- Small distance piece in the two disc brakes of a rotary table. It holds thin fixed plates off the casting, and off each other, so that a disc can turn between them.
- An M5 screw of class 12.9 with an 8.5 mm head passes through each stack of plates and spacers into grey iron.
- The turning disc is 0.5 mm thick. It needs free space on both sides, but a brake with two discs, and so four gaps, may close by only 0.6 mm in all.
- The disc's edge runs 5 mm from the screw's centre. The plate has a slot whose near edge is 4.25 mm from that centre; the metal beside it must stay free to flex.
- Worst load: 860 N sideways at one screw, carried by friction of 0.10 in oil. The larger brake holds 340 N m; three of its four rubbing faces are on the plates, which four screws hold at 74.5 mm from the axis.
- Each table takes 16, which makes 4,800 a year.

Four gaps share 0.6 mm, so each is 0.15 mm. The spacer is therefore 0.5 + 2 x 0.15 = 0.8 mm thick, a stock thickness of spring steel strip. It is laser cut, and the strip's own accuracy sets the gap.

The outside diameter is 8.5 mm. This backs the whole screw head, ends exactly at the slot in the plate and stays 0.75 mm clear of the turning disc. A standard M5 washer of 10 mm would overlap the slot and just reach the disc's edge.

The small face is why the steel is hard. To hold 860 N at a friction of 0.10, the screw must press with 8.6 kN. Fully tightened, class 12.9 gives about 12 kN; class 8.8 gives only about 7 kN and must not replace it. The ring between 5.5 and 8.5 mm has 33 mm², so it sees 260 MPa, and more once the screw is fully tightened. Soft steel could settle under that, and the screw would lose its grip.

The 5.5 mm hole is the normal clearance for M5.

The model, in OpenSCAD:

```openscad
// Plate spacer.

$fn = 96;

eps = 0.01;

DISC_T = 0.5;
DISC_GAP = 0.15;
SPACER_T = DISC_T + 2 * DISC_GAP;

bore = 5.5;
rim = 8.5;
thick = SPACER_T;

difference() {
    cylinder(d = rim, h = thick);
    translate([0, 0, -eps])
        cylinder(d = bore, h = thick + 2 * eps);
}
```
